Air for a robot's fog bath is blown in through one end wall, which also carries the fan.

Measured from the wall's lower front corner, back and up:
- The wall fills 145.5 mm between polypropylene front and rear walls, and is 142 mm high. Its outer face is fixed; inward there are 20 mm to spare.
- Fan: 80 mm square, 76 mm bore, centred at (42, 100), with M4 screws on a 71.5 mm square. The screws reach 5 mm past the fan and its filter.
- Liquid inlet: an M8 hose tail, with 9.8 mm of thread past its washer, at (119, 125).
- Liquid normally stands up to 54 mm, and an overflow spills at 64 mm. The bath is 208 mm long from this wall to the far one, and must keep the fan dry on a slope of 10 degrees.
- Fog leaves through a 45 mm bore.
- No leaks at the screws. 300 a year.

An opening as large as the fan's bore would start at 62 mm, below the overflow. I make it 60 mm across and centre it 4 mm above the fan, which puts its sill at 74 mm. That is 10 mm over the overflow. On a 10 degree slope the liquid rises here by 104 × tan 10° = 18 mm, from 54 to 72, and still stays under it. The opening has nearly twice the area of the 45 mm outlet, so it doesn't throttle the air.

The fan's screws go into heat-set M4 inserts. Their holes are 8 mm deep and must not break through, so the wall is 12 mm thick and keeps 4 mm behind them. The same thickness takes the hose tail's whole thread.

The material is polypropylene sheet, cut on a router, drilled and tapped, and welded to its neighbours with hot air. A laser would melt and taper edges 12 mm thick.

CAD program (CadQuery, mm):

```python
"""Bath fan end, drawn where it stands in the robot: x runs back and z up.

The wall's lower front corner is at x = -114, z = 538. Its outer face is y = 72, and the bath lies toward -y.
"""

import cadquery as cq

SHEET = 1.5
PITCH = {3: 0.5, 4: 0.7, 6: 1, 8: 1.25, 16: 1.5}
INSERT_D = {4: 5}  # holes of heat-set inserts
CABINET_X1 = 41
BACK_X = CABINET_X1 - SHEET  # inside of the cabinet's back
WALL, FAN_WALL, INSERT_DEEP = 8, 12, 8  # of the bath; the fan's inserts sit in blind holes
BATH_X0 = -122
BATH_Y1 = 72
BATH_Z0 = 538
BATH_Z1 = 680
BATH_IN_X0 = BATH_X0 + WALL
BATH_IN_X1 = BACK_X - WALL
FAN_AT = (-72, 638)
FAN_HOLES = 71.5
AIR_AT, AIR_D = (FAN_AT[0], FAN_AT[1] + 4), 60  # its way into the bath: the sill stays dry on a slope of 10 degrees
INLET_AT = (5, 663)
TAIL_THREAD = (8, PITCH[8])

wall = (
    cq.Workplane("XZ", origin=(0, BATH_Y1, 0))
    .moveTo(BATH_IN_X0, BATH_Z0)
    .rect(BATH_IN_X1 - BATH_IN_X0, BATH_Z1 - BATH_Z0, centered=False)
    .extrude(FAN_WALL)
)
face = cq.Workplane("XZ", origin=(0, BATH_Y1, 0))
air = face.pushPoints([AIR_AT]).circle(AIR_D / 2).extrude(FAN_WALL)
fan_screws = (
    face.center(*FAN_AT)
    .rarray(FAN_HOLES, FAN_HOLES, 2, 2)
    .circle(INSERT_D[4] / 2)
    .extrude(INSERT_DEEP)
)
inlet = (
    cq.Workplane("XZ", origin=(0, BATH_Y1, 0))
    .pushPoints([INLET_AT])
    .circle(TAIL_THREAD[0] / 2)
    .extrude(FAN_WALL)
)

result = wall.cut(air).cut(fan_screws).cut(inlet)
```
